Design the plate behind a robot's dark visor. It separates the light of the eyes' pixels and carries what the head holds. Datum: visor's front, middle; y back, z up.

- In front: an oval mask, 101 x 63, back face y 1.45.
- The head shell's bezel surrounds the plate with an oval opening, 101.4 x 63.2. The shell's side ledges lie at y 3, beyond x ±37.5; its fixing holes are at (±44, 0), y 9.5, at the bottom of sockets 4.5 across.
- Eyes at x ±19.1: LEDs 5 wide, 8 high, pitch 4.25, on a board at y 7.3 with holes at (±33.3, ±8.5). A film 21.6 x 34.4 x 0.5 covers each eye, behind the mask.
- At z 23.8: camera 8.5 square from y 5.6 to 9.6, lens 8 across, x 0, held by a clip with holes at x ±8.3, y 11; night lamp 5 across, x -15.7; laser 6 x 10, x 19.
- Tilt brackets land at y 14.4, (±31.5, ±22.5). The one at +x needs locating. Stall is 180 N mm.

5,000 a year.

So many seats, posts and cells at fixed places call for one moulding. Black ABS stops light between pixels and holds thread-forming screws.

The plate is 1.55 thick and fills the space between mask and ledges. Its front is the parting face, and the core forms everything behind. Each LED shines up a cell of its own, 3.2 square at the front and about 4 deep. That leaves walls of 1 mm, so a lit pixel hardly glows into its neighbour. The cells end 1.2 before the board, where the LEDs stand. The films lie in beds 0.5 deep, flush with the front.

The brackets pull on the plate, so their posts stand in ribs along the upper and lower edges, which end at y 8 and y 11. Under the brackets the ribs rise to y 14.4 and also carry the feet. Two 1.8 pegs locate the bracket at +x.

The camera drops into a square pocket from behind and rests on a ledge round its lens; lamp and laser have round seats. Ribs run into the plate with 0.6 radii. A flat on the lower edge takes the gate.

The model, in CadQuery:

```python
"""Face carrier. The black plate behind the mask: its cells part the pixels, and its back holds most of what the head carries."""

import math
import cadquery as cq

SLOPE = math.tan(math.radians(0.7))  # draft of ribs, bosses and bores
GATE_ROOM = 0.5  # for the stub of a gate
RIB = 1.2
ROOT = RIB / 2  # radius at the root of a rib or a thin wall
POST = 4.2
PILOT = 1.6
SQUEEZE = 0.32
VISOR_W, VISOR_H, VISOR_T, VISOR_N = 101.2, 63, 1.2, 2.9
GATE_FLAT = GATE_ROOM - VISOR_H / 2  # a flat on the lower edge of visor and face carrier keeps the gate's stub off the bezel
PITCH = 4.25
EYE_X = 19.1
EYE_COLUMNS = 5
EYE_ROWS = 8
GRID = [(PITCH * (i - (EYE_COLUMNS - 1) / 2), PITCH * (j - (EYE_ROWS - 1) / 2)) for i in range(EYE_COLUMNS) for j in range(EYE_ROWS)]
RING_Z = 23.8
LAMP_X = -15.7
LASER_X = 19
MASK_T = 0.25
FACE_Y0 = VISOR_T + MASK_T
FACE_Y1 = 3
LOBE_X = 37.5
CARRIER_SCREW, CARRIER_BOSS_Y = 44, 9.5
FOOT_X = 31.5
FOOT_Z = 22.5
FOOT_Y = 14.4
DOWEL_X = 26.5
DOWEL_D = 1.8
CAMERA, CAMERA_LENS, CAMERA_Y = 8.5, 8, (0.6, 5.6, 9.6)  # y of lens front, holder and back
CLIP_X = 8.3
LAMP_Y = 8.4
LASER_D = 6
CAMERA_PAD_T = 2
CLIP_Y = CAMERA_Y[2] + CAMERA_PAD_T * (1 - SQUEEZE)
DIFFUSER, DIFFUSER_T, CELL, CELLS, CELLS_Y = (21.6, 34.4, 1), 0.5, 3.2, (23.6, 36.8), 6.1  # each LED shines up a cell of its own
EYES_Y = 7.3
EYES_HOLES = [(s * 33.3, t * 8.5) for s in (-1, 1) for t in (-1, 1)]


def pin(d, x, z, tip, root, slope=SLOPE):
    """A boss or a core pin along y, d across at its tip and drafted toward its root."""
    length = abs(root - tip)
    return cq.Solid.makeCone(d / 2, d / 2 + slope * length, length, cq.Vector(x, tip, z), cq.Vector(0, root - tip, 0))


def rod(d, x, z, start, end):
    return cq.Solid.makeCylinder(d / 2, end - start, cq.Vector(x, start, z), cq.Vector(0, 1, 0))


def slab(x, z, w, h, tip, root):
    """A block along y, centred on x and z; it measures w by h at its tip and is drafted toward its root."""
    more = 2 * SLOPE * abs(root - tip)
    return (
        cq.Workplane("XZ", origin=(x, tip, z))
        .rect(w, h)
        .workplane(offset=tip - root)
        .rect(w + more, h + more)
        .loft(ruled=True)
        .val()
    )


def group(solids):
    return cq.Workplane("XY").newObject(solids)


def oval(w, h, y):
    """An outline of the head at depth y."""
    turns = [(math.cos(k * math.pi / 14), math.sin(k * math.pi / 14)) for k in range(28)]
    reach = [(abs(c) ** VISOR_N + abs(s) ** VISOR_N) ** (-1 / VISOR_N) for c, s in turns]
    points = [(w / 2 * r * c, h / 2 * r * s) for r, (c, s) in zip(reach, turns)]
    return cq.Workplane("XZ", origin=(0, y, 0)).spline(points, periodic=True, parameters=list(range(29)), makeWire=True)


FEET = [(s * FOOT_X, t * FOOT_Z) for s in (-1, 1) for t in (-1, 1)]

inside, reach = FACE_Y1 - 0.5, LOBE_X - 1.5
posts = [(x, z, FOOT_Y, 7) for x, z in FEET] + [(x, z, EYES_Y, 4.9) for x, z in EYES_HOLES]  # x, z, end, depth of the pilot hole
posts += [(s * CARRIER_SCREW, 0, CARRIER_BOSS_Y, 6.9) for s in (-1, 1)] + [(s * CLIP_X, RING_Z, CLIP_Y, 6.5) for s in (-1, 1)]
ribs, seats = [(11, -1), (8, 1)], [((-reach, -9.5), -1), ((9.5, reach), -1), ((-reach, -20), 1), ((23, reach), 1)]  # end and side; span and side

carrier = oval(VISOR_W, VISOR_H, FACE_Y0).extrude(FACE_Y0 - FACE_Y1)
carrier = carrier.cut(cq.Workplane("XY").box(VISOR_W, 10, 2).translate((0, 0, GATE_FLAT - 1)))
carrier = carrier.union(group([slab(0, side * FOOT_Z, 2 * reach, RIB, end, inside) for end, side in ribs]))
carrier = carrier.union(group([slab(s * EYE_X, 0, *CELLS, CELLS_Y, inside) for s in (-1, 1)]))
carrier = carrier.union(group([slab(0, RING_Z, CAMERA + 2.6, CAMERA + 2.6, CAMERA_Y[2] - 0.6, inside)]))

# ribs, cells and the camera's seat run into the plate's back
back = carrier.faces("|Y").faces(">Y[1]").val()
carrier = carrier.newObject([e for root in back.innerWires() for e in root.Edges()]).fillet(ROOT)

carrier = carrier.union(group([pin(POST, x, z, end, inside) for x, z, end, _ in posts]))
carrier = carrier.union(group([pin(7.4, LAMP_X, RING_Z, LAMP_Y, inside), pin(LASER_D + 2.4, LASER_X, RING_Z, 9, inside)]))

# the brackets' feet lie on these
carrier = carrier.union(group([slab((a + b) / 2, side * FOOT_Z, b - a, RIB, FOOT_Y, inside) for (a, b), side in seats]))
for z in (-FOOT_Z, FOOT_Z):
    carrier = carrier.union(
        group(
            [
                pin(DOWEL_D + 1.2, DOWEL_X, z, FOOT_Y, inside),
                pin(DOWEL_D - 0.4, DOWEL_X, z, FOOT_Y + 1.8, FOOT_Y + 1.3, 0.4),
                rod(DOWEL_D, DOWEL_X, z, FOOT_Y, FOOT_Y + 1.3),
            ]
        )
    )

carrier = carrier.cut(group([slab(s * EYE_X + x, z, CELL, CELL, FACE_Y0, CELLS_Y) for s in (-1, 1) for x, z in GRID]))
diffuser_bed = cq.Workplane("XY").box(DIFFUSER[0] + 0.4, FACE_Y0 + DIFFUSER_T, DIFFUSER[1] + 0.4, centered=(True, False, True))
for side in (-1, 1):
    carrier = carrier.cut(diffuser_bed.translate((side * EYE_X, 0, 0)))
carrier = carrier.cut(group([rod(3.5, LASER_X, RING_Z, 0, FACE_Y1)]))
carrier = carrier.cut(
    group([pin(CAMERA_LENS + 0.2, 0, RING_Z, 0, CAMERA_Y[1]), slab(0, RING_Z, CAMERA + 0.3, CAMERA + 0.3, CAMERA_Y[1], 12)])
)
carrier = carrier.cut(group([pin(5.1, LAMP_X, RING_Z, 0, 12), pin(LASER_D + 0.15, LASER_X, RING_Z, FACE_Y1, 12)]))
carrier = carrier.cut(group([pin(PILOT - 0.1, x, z, end - depth, end) for x, z, end, depth in posts]))

result = carrier
```
